- Last-resort stop for the base axis of a welding robot: it hits a fixed post if the turret overruns at full speed.
- Sits in a blind 22 mm H7 hole, 30 mm deep, that opens downward in the turret, 162 mm from the axis. An M6 tapped hole enters the socket's side 8 mm above its mouth.
- The post's top is 32 mm below the mouth. Its cast sides slope by 1.5°, so that it widens downward. The box under the post begins 72 mm below the mouth.
- The turning arm brings about 240 J. The drive may go on pushing with 7.6 kN.
- Post and socket must stay sound: no more than 30 kN.
- The drive alone must not damage the pin.
- It must be replaceable on site.

Stopping 240 J under 30 kN takes at least 8 mm of travel, so something has to give, and it should be the cheapest piece. The pin is plain S235 bar, turned and left soft.

A 22 mm round has a plastic section of 22³/6 = 1,775 mm³. As the post widens downward, the pin touches it first with its foot, 48 mm below the mouth. There it folds at 1,775 × 235 / 48 = 8.7 kN, not far above the drive's 7.6 kN. Its skin yields sooner, from 1,045 × 235 / 48 = 5.1 kN, so the drive alone leaves a slight set. That is only a part of the 0.1 mm or so by which the foot then gives, 7,600 × 48³ / (3 × 210,000 × 11,500), and the pin stays fit for use.

Once bent by 1.5°, the pin bears on the post's top edge. Over that 32 mm lever it bends at 1,775 × 235 / 32 = 13 kN. Hardening up to 360 MPa brings it to 20 kN, and a strong bar at 470 MPa to 26 kN, still under the limit. At about 16 kN the blow takes 15 mm, or 5° of turn, and more while the drive keeps pushing; that is to be tested.

The pin is 79 mm long: 30 in the socket and 49 below, so it overlaps the post by 17 mm. It has no shoulder or thread. At 21.96 mm it slides into the reamed hole, the set screw holds it, and a bent one can be drawn out. For that the turret is first turned clear of the box, as the 72 mm above it are too few for a 79 mm pin.

The part in CadQuery (millimetres):

```python
"""J1 stop pin. The origin is on its axis at the socket's mouth, and z points down, out of the socket.

STRIKER_FOOT and STRIKER_MOUTH are heights above the robot's sole.
"""

import cadquery as cq

SLIP = 0.04  # what a made spigot is under its seat
STRIKER_D = 22
STRIKER_FOOT = 135
STRIKER_MOUTH = 184
STRIKER_DEEP = 30

pin = (
    cq.Workplane("XY", origin=(0, 0, -STRIKER_DEEP))
    .circle((STRIKER_D - SLIP) / 2)
    .extrude(STRIKER_DEEP + STRIKER_MOUTH - STRIKER_FOOT)
    .faces("<Z or >Z")
    .edges()
    .chamfer(1)
)

result = pin
```
